A delivery robot's chassis rests on its wheel rocker by one fixed cross-shaft, which carries 400 N in all while the rocker swings 8 degrees each way. The shaft spans two steel walls, 2.28 mm thick with inner faces 243.4 mm apart, that have 12.1 mm holes for it and are to be held at that distance; each end takes an M6 screw with a thick washer. The rocker turns on two pressed-in polymer bushes that lie 0.4 to 9.9 mm inside each wall, with a bore of 15.85 to 15.92 mm that can close by 0.07 mm in warm, damp air. Yearly need: 2,000.

The bushes decide the diameter. I start from 15.875 mm bright bar, which could bind in them, and turn only a 12 mm journal at each end to 15.75 mm. That leaves 0.10 to 0.17 mm, and still 0.03 mm in damp air. Each bush carries 200 N on 15.75 × 9.5 mm, or 1.3 MPa.

Stainless 303 turns easily and needs no plating, which would eat into that clearance.

The shoulders stand 243.4 mm apart and space the walls. Beyond them, 12 mm pilots centre the shaft in the walls' holes. They are 2 mm long, shorter than the wall is thick, so the washer clamps the wall and not the pilot. M6 threads 14 mm deep take the screws. Small chamfers on the ends help the journals into the bushes. The middle must not be forced through one: it can be 0.025 mm too big for the bore, and 0.095 mm in damp air, which the ramp behind each journal doesn't cure. So the second bush is pressed in over its journal, once the shaft is in the rocker.

CAD program (CadQuery, mm):

```python
"""Rocker shaft. Bright bar with a turned journal for each bush. Its pilots sit in the walls, and its shoulders space them."""

import math
import cadquery as cq


def tan(angle):
    return math.tan(math.radians(angle))


SHEET = 2.28
LEAD_IN = 0.5  # chamfers on turned ends
FRAME_X = 124
FRAME_IN = FRAME_X - SHEET
PIVOT_D, PIVOT_PILOT, PIVOT_THREAD = 15.875, (12, 2), 14
JOURNAL_D, JOURNAL_L = 15.75, 12  # the bushes close when they are pressed in, and swell in damp air


def section(points):
    """A half section (radius, height) revolved about Z."""
    return cq.Workplane("XZ").polyline(points).close().revolve(360, (0, 0), (0, 1))


PITCH = {2: 0.4, 3: 0.5, 4: 0.7, 5: 0.8, 6: 1.0}


def tapped(d, depth):
    """A blind thread, going down from the origin; the drill runs three pitches further."""
    core, floor = (d - PITCH[d]) / 2, -depth - 3 * PITCH[d]
    return section([(0, 1), (d / 2, 1), (d / 2, -depth), (core, -depth), (core, floor), (0, floor - core * tan(31))])


end, middle = FRAME_IN + PIVOT_PILOT[1], FRAME_IN - JOURNAL_L
profile = [
    (PIVOT_D / 2, middle - LEAD_IN),
    (JOURNAL_D / 2, middle),
    (JOURNAL_D / 2, FRAME_IN - LEAD_IN),
    (JOURNAL_D / 2 - LEAD_IN, FRAME_IN),
    (PIVOT_PILOT[0] / 2, FRAME_IN),
    (PIVOT_PILOT[0] / 2, end - LEAD_IN / 2),
    (PIVOT_PILOT[0] / 2 - LEAD_IN / 2, end),
    (0, end),
]
thread = tapped(6, PIVOT_THREAD).translate((0, 0, end))

result = (
    section(profile + [(r, -z) for r, z in profile[::-1]])
    .cut(thread)
    .cut(thread.mirror("XY"))
)
```
